- Holds the safety pilot's radio receiver beside a quadcopter's tail, with its antennas clear of the body.
- Datum: body centre, on the bottom plate's upper face; x across, y to the tail, z up.
- The plate is 4 mm thick and its edge is at x = 46. Two M3 screws at (30, 153) and (30, 189) pass down through it into a box below, which reaches out to x = 37.5.
- Receiver: 16 × 32 × 44 mm high, 28 g, with its base centred at (59, 163, −51). Antennas leave its rear and outer faces. The lowest, at the rear, is 9 mm thick with its axis 19 mm above the base, and reaches back to y = 209. The receiver must lift out upward.
- A 7 mm cable passes outside the plate at y = 192, z = −16, into the side of the box.
- Vibration and drizzle.
- Twelve a year, one per aircraft.

The receiver hangs outside the plate and lower than it, while the screws are on top, so the holder steps over the edge. The load is 28 g, and printed nylon carries it easily.

A 4 mm flange lies on the plate over both screws. From it a 4 mm wall drops 53 mm, 0.8 mm outside the plate's edge and well clear of the box. At its foot is a cup with a 2 mm floor and 0.2 mm of play round the receiver. The cup is only 8 mm high, so its rim stands 6 mm above the receiver's base and 8.5 mm under the lowest antenna. The receiver drops in from above, before the cable is laid, and is taped to the wall.

The wall ends at y = 181, short of the passing cable. I print the part on end, so that flange and wall lie in the same layers and the corner between them isn't a layer joint.

The cable sets the cup's height. The rear antenna lies 8 mm under it, and a 16 mm cup, though it would clear the antenna, would free the receiver only after a rise of 14 mm. From the 8 mm cup the receiver rises 6 mm, comes forward 25 mm from under the cable and lifts out.

In a closed cup, drizzle would stand round the receiver. Holes in the floor wouldn't do, since the receiver stands on it and would cover them. The cup's two outer corners are therefore cut away, walls and floor, 5 mm along each side, so that water runs out past the receiver.

The part in CadQuery (millimetres):

```python
"""Receiver holder. Hangs from the tail by two screws of the interface box; the receiver drops in from above."""

import cadquery as cq

ON = (True, True, False)
M3_CLEAR = 3.4


def four(x, y, about=(0, 0)):
    """The corners of a rectangle of holes."""
    return [(about[0] + i * x, about[1] + j * y) for j in (-1, 1) for i in (-1, 1)]


ARM_Z, PLATE_GAP = 340, 30
FLOOR_Z = ARM_Z - PLATE_GAP / 2
INTERFACE_Y = 173
INTERFACE_SCREWS = four(30, 18, (0, INTERFACE_Y - 2))
RECEIVER, RECEIVER_AT, HOLDER_WALL, HOLDER_T = (16, 32, 44), (59, 163, 274), 2, 4
CUP_H, CUP_DRAIN = 8, 5  # low enough to free the receiver under the cable; the drain is cut along each side of an outer corner


def block(size, corner):
    """A block with rounded upright edges, standing on z = 0."""
    return cq.Workplane("XY").box(*size, centered=ON).edges("|Z").fillet(corner)


(w, l, h), (x, y, z) = RECEIVER, RECEIVER_AT
floor, screws = z - FLOOR_Z, INTERFACE_SCREWS[1::2]
inner = x - w / 2 - 0.2
(screw_x, front), (_, rear), half = *screws, l / 2 + HOLDER_WALL

plate = (
    cq.Workplane("XY")
    .polyline([(screw_x - 6, front - 6), (inner, y - half), (inner, y + half), (screw_x + 6, rear + 6), (screw_x - 6, rear + 6)])
    .close()
    .pushPoints(screws)
    .circle(M3_CLEAR / 2)
    .extrude(HOLDER_T)
)
wall = cq.Workplane("XY", origin=(inner - HOLDER_T, y, floor - HOLDER_WALL)).box(
    HOLDER_T, l + 2 * HOLDER_WALL, HOLDER_WALL - floor, centered=(False, True, False)
)
cup = block((w + 0.4 + 2 * HOLDER_WALL, l + 0.4 + 2 * HOLDER_WALL, CUP_H), 3).translate((x, y, floor - HOLDER_WALL))
pocket = cq.Workplane("XY", origin=(x, y, floor)).box(w + 0.4, l + 0.4, h, centered=ON)
# drains at the cup's two outer corners, through walls and floor
drain_y = l / 2 + 0.2 + HOLDER_WALL
drains = (
    cq.Workplane("XY", origin=(x + w / 2 + 0.2 + HOLDER_WALL, y, floor))
    .pushPoints([(0, -drain_y), (0, drain_y)])
    .box(2 * CUP_DRAIN, 2 * CUP_DRAIN, h)
)

result = plate.union(wall).union(cup).cut(pocket).cut(drains)
```
